This pinion drives the last and most heavily loaded wheel of a steering servo. Distances run down from its upper end.

- It turns on a fixed, hardened 2 mm pin (m6), in grease, at up to 185 rpm in both directions.
- It takes its torque from a brass wheel on the same axis, bore 5.4 mm, which occupies 0 to 2.4.
- It drives a brass wheel of 33 teeth, module 0.5, 25°, 17.4 mm over the tips, at 10.9 mm centres, from 2.7 to 7.7. Ratio 3.3:1.
- At stall it passes 0.5 N·m, with about 200 N on the teeth.
- Another pinion's end lies at 7.73 on the same pin. A turning part leaves a radius of 3.9 mm.
- Our shop can't grind or hone a bore this small after hardening.
- 30,000 a year.

Ten teeth give the 3.3:1 ratio. At 25° a ten-tooth gear is slightly undercut, and a profile shift of +0.25 removes that and thickens the roots. The tips are 6.2 mm across. About 1 mm of steel is left between the tooth roots and the bore.

Each tooth works 3.3 times as often as the wheel's, so the pinion is the harder of the two: case-hardening steel, turned, reamed, hobbed and hardened. The backlash is taken off its teeth.

The bore can't be corrected after the quench. I ream it to 2.05 mm, which leaves room for shrinkage and for the squeeze of the pressed-on wheel.

The upper 2.4 mm is a stub of the same teeth, cut down to 5.44 mm. It presses into the brass wheel with 0.04 mm of interference, and the ends of the full teeth form the shoulder. The hob can therefore run straight through the whole 7.7 mm.

CAD program (CadQuery, mm):

```python
"""Third pinion, drawn upside down: z is the distance down from its upper end."""

import math
import cadquery as cq

LEAD_IN = 0.3


def involute(angle):
    return math.tan(angle) - angle


PINION_TOPPING = 0.05  # off each pinion's tip diameter, so that its teeth end in a land
MODULE, TEETH, SHIFT, ANGLE, BACKLASH = 0.5, 10, 0.25, 25, 0.03
TIP_D = MODULE * (TEETH + 2 + 2 * SHIFT) - PINION_TOPPING
FACE_1, FACE_2, FACE_3, OUTPUT_FACE = 1.1, 1.2, 2.4, 5
BORE_3 = 5.4
STUB_TIGHT = 0.04
GEAR_GAP = 0.3
BREAK = 0.1
END_FLOAT = 0.1  # under the lowest gear on the pin, so that the case can't clamp the gears
PIN_BORE = 2.05
BUSH_PROUD = 0.1
DECK_Z = 24.2
WHEEL_1_Z = DECK_Z + BUSH_PROUD + END_FLOAT
WHEEL_2_Z = WHEEL_1_Z + FACE_1 + GEAR_GAP
OUTPUT_Z = WHEEL_2_Z + FACE_2 + GEAR_GAP
OUTPUT_TOP = OUTPUT_Z + OUTPUT_FACE
WHEEL_3_Z = OUTPUT_TOP + GEAR_GAP
STACK_TOP = WHEEL_3_Z + FACE_3


def turned(points):
    """The solid of revolution of (radius, z) points about the z axis."""
    return cq.Workplane("XZ").polyline(points).close().revolve(360, (0, 0, 0), (0, 1, 0))


def polar(r, angle):
    return r * math.cos(angle), r * math.sin(angle)


def teeth(z):
    """The outline of the involute gear at height z, one tooth on +x."""
    alpha, pitch_r = math.radians(ANGLE), MODULE * TEETH / 2
    base_r, tip_r = pitch_r * math.cos(alpha), TIP_D / 2
    foot_r, root_r = pitch_r + (SHIFT - 1) * MODULE, pitch_r + (SHIFT - 1.25) * MODULE
    thickness = MODULE * (math.pi / 2 + 2 * SHIFT * math.tan(alpha)) - BACKLASH

    def half(r):
        return thickness / (2 * pitch_r) + involute(alpha) - involute(math.acos(min(base_r / r, 1)))

    radii = [foot_r + (tip_r - foot_r) * k / 5 for k in range(6)]
    pitch = 2 * math.pi / TEETH
    plan = cq.Workplane("XY", origin=(0, 0, z))
    for k in range(TEETH):
        a = k * pitch
        plan = (
            plan.spline([polar(r, a - half(r)) for r in radii])
            .threePointArc(polar(tip_r, a), polar(tip_r, a + half(tip_r)))
            .spline([polar(r, a + half(r)) for r in reversed(radii)])
            .threePointArc(polar(root_r, a + pitch / 2), polar(foot_r, a + pitch - half(foot_r)))
        )
    return plan.close()


def pinion_profile(wheel_bore, stub, length, edge=LEAD_IN):
    """The stub lies at z = 0; the wheel stops on the ends of the full teeth."""
    r, stub_r, big = PIN_BORE / 2, (wheel_bore + STUB_TIGHT) / 2, TIP_D / 2
    return [(r + edge, 0), (stub_r - 0.1, 0), (stub_r, LEAD_IN), (stub_r, stub), (big + 0.01, stub), (big + 0.01, length - BREAK),
            (big - BREAK, length), (r + edge, length), (r, length - edge), (r, edge)]


PINION_3_L = STACK_TOP - OUTPUT_Z
blank = pinion_profile(BORE_3, FACE_3, PINION_3_L)

result = turned(blank).intersect(teeth(-1).extrude(PINION_3_L + 2))
```
